Please design the moving column of a lift that carries a robot arm, 100 a year.

- Plates close both ends; their inner faces are 874 mm apart. The arm stands on the upper one, with a 218 mm square foot.
- The column rises through a 226 mm square opening in the cabinet's top. A plastic wiper lies on that top, 2 mm from the column's front and both sides.
- A 32 mm ball screw and its 50 mm nut stand on the axis inside, with a loop of cables above them.
- A guide plate is joined to the front face near the bottom. From its top edge to the arm's foot, 694 mm stand free.
- An 80 mm wide cable duct is joined to the rear face, its middle 58 mm off centre.

The arm loads the head with 1,100 N m of bending and up to 1,530 N m of twist. It reaches 1,880 mm, so stiffness matters more than strength. Hands can touch the column.

A closed square tube resists both bending and twist, and its plain faces offer nothing to catch a hand. I choose 220 x 220 mm with a 6 mm wall: it leaves 3 mm on each side of the opening, 2 mm to the wiper, and 208 mm inside for screw and cables. S235 welds well to the plates and the duct.

The second moment of area is about 38 x 10⁶ mm⁴. Bending gives some 3 MPa, and twist gives 1,530,000 / (2 x 214² x 6) = 2.8 MPa. Strength is no issue. Over the free 694 mm the head tilts by 0.095 mrad, which is 0.18 mm at full reach. The greatest twist turns it by 0.22 mrad, which is 0.42 mm sideways there. Half the wall would double both.

The corners have a 12 mm radius, so each face is flat to 98 mm from its middle. That is exactly where the duct's outer edge lies.

The tube is sawn square to 874 mm. It has no holes; the end plates carry every thread.

The part in OpenSCAD (millimetres):

```openscad
// Column.

$fn = 96;

column = 220;
column_wall = 6;
column_r = 12;
column_z0 = 385;
column_plate_t = 19;
arm_z = 1297;
eps = 0.01;

column_l = arm_z - column_z0 - 2 * column_plate_t;

module rounded_rectangle(w, h, r) {
    offset(r) square([w - 2 * r, h - 2 * r], center = true);
}

// A hollow section along z, about its middle.
module box_tube(w, h, wall, r, length) {
    linear_extrude(length, center = true)
        difference() {
            rounded_rectangle(w, h, r);
            rounded_rectangle(w - 2 * wall, h - 2 * wall, r - wall);
        }
}

box_tube(column, column, column_wall, column_r, column_l);
```
